A flat oval piston, 110.4 x 49.4 mm with semicircular ends, drives a clamp. It needs a smooth, hard-wearing wall to run on, which this part provides inside a split aluminium housing.

- Housing: an oval bed of 116.2 x 55.2 mm that supports the part all round.
- End seats: 133.4 mm apart. A rubber gasket at each, squeezed to 1.2 mm, must seal on the part's ends.
- Piston: sealed by a 3.5 mm O-ring in a groove 2.9 mm deep, measured from the running wall, and guided by a PTFE band. It has 0.3 mm of play all round and is pushed in from the lower end.
- Motion: 101 mm of travel at about 75 mm/s, up to 20 double strokes a minute.
- Air at up to 8 bar, possibly damp.
- 200 needed each year.

A bore that is oval can't be turned or honed in the usual way, and its wall is thin. I therefore start from an extruded oval tube in 6063-T6, which extrudes cleanly, and broach the inside to 111 x 50 mm. Hard anodising then gives the seal and the guide band a hard surface that damp air doesn't attack.

The outside is 116 x 55 mm, so the wall is 2.5 mm. As extruded it would stray by several tenths of a millimetre, and either jam in the bed or stand too far from it. The tube is therefore ordered 1 mm thicker on the outside and, once broached, milled to size on a mandrel that fills the bore. Alone, its flat sides would bulge at 8 bar, but the bed stands only 0.1 mm away and supports them.

The length is 133.4 less two gaskets of 1.2 mm: 131 mm. Both ends are milled square, since they seal.

The O-ring must not be cut on its way in. The lower mouth is opened by 0.8 mm all round at 30°, which still leaves 1.7 mm of end face for the gasket. The upper end keeps its full width inside and has only its outer edge broken.

CAD program (FreeCAD, mm):

```python
"""Liner."""

import math
import FreeCAD as App
import Part
from FreeCAD import Vector


def tan(a):
    return math.tan(math.radians(a))


EDGE = 0.5
SEAL_LEAD = 30
BORE_L, BORE_W, LINER_WALL, LINER_L = 111, 50, 2.5, 131  # flat oval with the area of an 80 mm piston
LINER_OL, LINER_OW = BORE_L + 2 * LINER_WALL, BORE_W + 2 * LINER_WALL
LINER_LEAD = 0.8


def slot(length, width, z=0):
    """A flat oval wire, centred on the z axis."""
    r = width / 2
    c = length / 2 - r
    return Part.Wire([
        Part.LineSegment(Vector(-c, -r, z), Vector(c, -r, z)).toShape(),
        Part.Arc(Vector(c, -r, z), Vector(c + r, 0, z), Vector(c, r, z)).toShape(),
        Part.LineSegment(Vector(c, r, z), Vector(-c, r, z)).toShape(),
        Part.Arc(Vector(-c, r, z), Vector(-c - r, 0, z), Vector(-c, -r, z)).toShape(),
    ])


def rim(part, z):
    """The edges of the flat face at height z."""
    return [e for e in part.Edges if abs(e.CenterOfMass.z - z) < 1e-4]


part = Part.Face(slot(LINER_OL, LINER_OW)).extrude(Vector(0, 0, LINER_L))
part = part.makeChamfer(EDGE, rim(part, LINER_L))
part = part.cut(Part.Face(slot(BORE_L, BORE_W)).extrude(Vector(0, 0, LINER_L)))

# lead-in for the piston's seal
lead = Part.makeLoft([
    slot(BORE_L + 2 * LINER_LEAD, BORE_W + 2 * LINER_LEAD),
    slot(BORE_L - 2 * LINER_LEAD, BORE_W - 2 * LINER_LEAD, 2 * LINER_LEAD / tan(SEAL_LEAD)),
], True, True)
part = part.cut(lead)

result = part.removeSplitter()
Part.show(result)
```
